The main plate is the backbone of a folding quadcopter: four arms slide on its underside and the electronics stand on top. From the frame's centre, x forward, it locates 5.96 mm pivot journals at (±45, ±33.5) and holds M3 press nuts at (±31.8, ±13.6) and (±24.4, 0), with 5.5 mm hexagon heads on top and 2 mm shanks for 4.2 mm holes. M3 screws pass at (102, ±12), (±44.5, ±14.3) and (-103, ±10.4), and M3 pins at (±30.4, ±30.6). Boards use a 30.5 mm M3 square at the centre, and squares of 30.5 mm (M3), 25.5 and 20 mm (M2) about x -76.3. Two upright tabs, 6 x 2.5 mm, enter at (95.7, ±10.85). Each pivot lifts with 273 N and each nut is pulled with 830 N; 1,000 plates a year.

Everything on the frame takes its place from this plate, so one milled piece of phenolic laminate carries all the hole patterns. It is 2.5 mm thick: the 2 mm nut shanks then end 0.5 mm short of the face on which the arms slide.

The pivot bores are 6 mm, a close fit on the journals. The 4.2 mm nut holes keep sharp rims, so the whole hexagon head bears: 830 N on 12.3 mm² is 67 MPa, and a chamfer would raise it. Screw holes are 3.2 mm for M3 and 2.1 mm for M2.

Four lobes, 93 mm across, reach out round the pivots, and the ends narrow to under 40 mm where only boards, posts and camera need support. Windows between the hole patterns save mass. The tab slots have 0.25 mm of play and a round relief at each corner, as a cutter can't leave a square one.

The model, in CadQuery:

```python
"""Main plate."""

import math

import cadquery as cq

PLATE_T = 2.5
CORNER_R, WINDOW_R = 1.2, 1.5  # corners of the plates' outlines and of their windows
LEAD_IN = 0.3
M3_CLEAR = 3.2
M2_CLEAR = 2.1
PIVOT_X, PIVOT_Y = 45, 33.5
LOCK_X, LOCK_Y = 31.8, 13.6
PARK_X, PARK_Y = 30.4, 30.6  # empty in flight; a hole in the folded tail lines up with it, for a pin or tie
CENTRE_SCREW_X = 24.4
PIVOT_D = 6  # H7 in arm and main plate
NOSE_POST, MID_POST, TAIL_POST = (102, 12), (44.5, 14.3), (-103, 10.4)
STACK_PITCH = 30.5  # 30.5 x 30.5 M3 flight-controller pattern
HEX_WINDOW = 13.5
VTX_X = -76.3
VTX_PATTERNS = ((30.5, M3_CLEAR), (25.5, M2_CLEAR), (20, M2_CLEAR))  # the three standard transmitter squares
CAMERA_GAP = 19.2  # for a 19 mm micro camera
CAMERA_Y = (CAMERA_GAP + PLATE_T) / 2
CAMERA_FRONT = 98.7
TAB_L = 6
TAB_PLAY = 0.25
RELIEF_D = 1.6
TAB_X = CAMERA_FRONT - TAB_L / 2
LOBE = [(56.5, 32.7), (57, 39), (48.3, 46.7), (40, 44), (16.3, 22.5)]
LOBES = [*LOBE, *[(-x, y) for x, y in reversed(LOBE)]]
LOBE_ROOT = (51, 20)
MAIN_NOSE = [(103.3, 5.5), (107.8, 9.5), (106.2, 16.2), (59, 16.6), (51.5, 21.2)]
MAIN_TAIL = [(-LOBE_ROOT[0], LOBE_ROOT[1]), (-62.5, 19.8), (-66.3, 16.2), (-85, 16.2), (-88.3, 19), (-94.5, 19), (-98.5, 14.7), (-106.5, 14.7)]
MAIN_TAIL_NOTCH = [(-106.5, 7), (-103.5, 4)]
MAIN_WINDOWS = [
    [(80.3, 3.2), (92, 3.2), (87, 9), (75.3, 9)],
    [(53.3, 3.2), (70, 3.2), (63.7, 9.8), (55.8, 9.8)],
    [(-64.5, 3.2), (-51.5, 3.2), (-56.5, 12.6)],
    [(VTX_X, 3.8), (VTX_X + 5.8, 10.8), (VTX_X - 5.8, 10.8)],
    [(-98.3, 3.2), (-87, 3.2), (-91.5, 10), (-98.3, 7.3)],
]
NUT_HOLE = 4.2  # its rim stays sharp, so that the whole head bears; the shank has the lead-in
CORNERS = {"front left": (1, 1), "front right": (1, -1), "rear left": (-1, 1), "rear right": (-1, -1)}


def pair(x, y):
    return [(x, y), (x, -y)]


def four(x, y):
    return [(sx * x, sy * y) for sx, sy in CORNERS.values()]


def both_halves(left, *on_axis):
    return [*left, *on_axis, *[(x, -y) for x, y in reversed(left)]]


END_POSTS = [*pair(*NOSE_POST), *pair(*TAIL_POST)]
MID_POSTS = four(*MID_POST)
PIVOTS = four(PIVOT_X, PIVOT_Y)
LOCKS = four(LOCK_X, LOCK_Y)
PARKS = four(PARK_X, PARK_Y)
CENTRE_SCREWS = [(CENTRE_SCREW_X, 0), (-CENTRE_SCREW_X, 0)]
STACK = four(STACK_PITCH / 2, STACK_PITCH / 2)


def rounded(points, radius=CORNER_R):
    """A polygon with routed corners, as thick as the plate."""
    shape = cq.Sketch().polygon([*points, points[0]]).vertices().fillet(radius)
    return cq.Workplane("XY").placeSketch(shape).extrude(PLATE_T)


def hex_window():
    return (
        cq.Workplane("XY")
        .polygon(6, HEX_WINDOW / math.cos(math.pi / 6))
        .extrude(PLATE_T)
        .edges("|Z")
        .fillet(WINDOW_R)
    )


def tab_slot():
    """Slot for a camera plate's tab, with a relief at each corner."""
    x, y = (TAB_L + TAB_PLAY) / 2, (PLATE_T + TAB_PLAY) / 2
    r = RELIEF_D / 2
    return (
        cq.Workplane("XY")
        .moveTo(-x, -y)
        .threePointArc((-x + r, -y - r), (-x + RELIEF_D, -y))
        .lineTo(x - RELIEF_D, -y)
        .threePointArc((x - r, -y - r), (x, -y))
        .lineTo(x, y)
        .threePointArc((x - r, y + r), (x - RELIEF_D, y))
        .lineTo(-x + RELIEF_D, y)
        .threePointArc((-x + r, y + r), (-x, y))
        .close()
        .extrude(PLATE_T)
    )


plate = rounded(both_halves([*MAIN_NOSE, *LOBES, *MAIN_TAIL, *MAIN_TAIL_NOTCH]))
for points in MAIN_WINDOWS:
    window = rounded(points, WINDOW_R)
    plate = plate.cut(window).cut(window.mirror("XZ"))
plate = plate.cut(hex_window())
for x, y in pair(TAB_X, CAMERA_Y):
    plate = plate.cut(tab_slot().translate((x, y, 0)))

plate = plate.pushPoints(PIVOTS).circle(PIVOT_D / 2).cutThruAll()
plate = (
    plate.faces(">Z")
    .edges("%CIRCLE")
    .filter(lambda e: abs(2 * e.radius() - PIVOT_D) < 1e-6)
    .chamfer(LEAD_IN)
)
plate = plate.pushPoints([*LOCKS, *CENTRE_SCREWS]).circle(NUT_HOLE / 2).cutThruAll()
plate = plate.pushPoints([*END_POSTS, *MID_POSTS, *STACK, *PARKS]).circle(M3_CLEAR / 2).cutThruAll()
for pitch, hole in VTX_PATTERNS:
    square = [(VTX_X + x, y) for x, y in four(pitch / 2, pitch / 2)]
    plate = plate.pushPoints(square).circle(hole / 2).cutThruAll()

result = plate
```
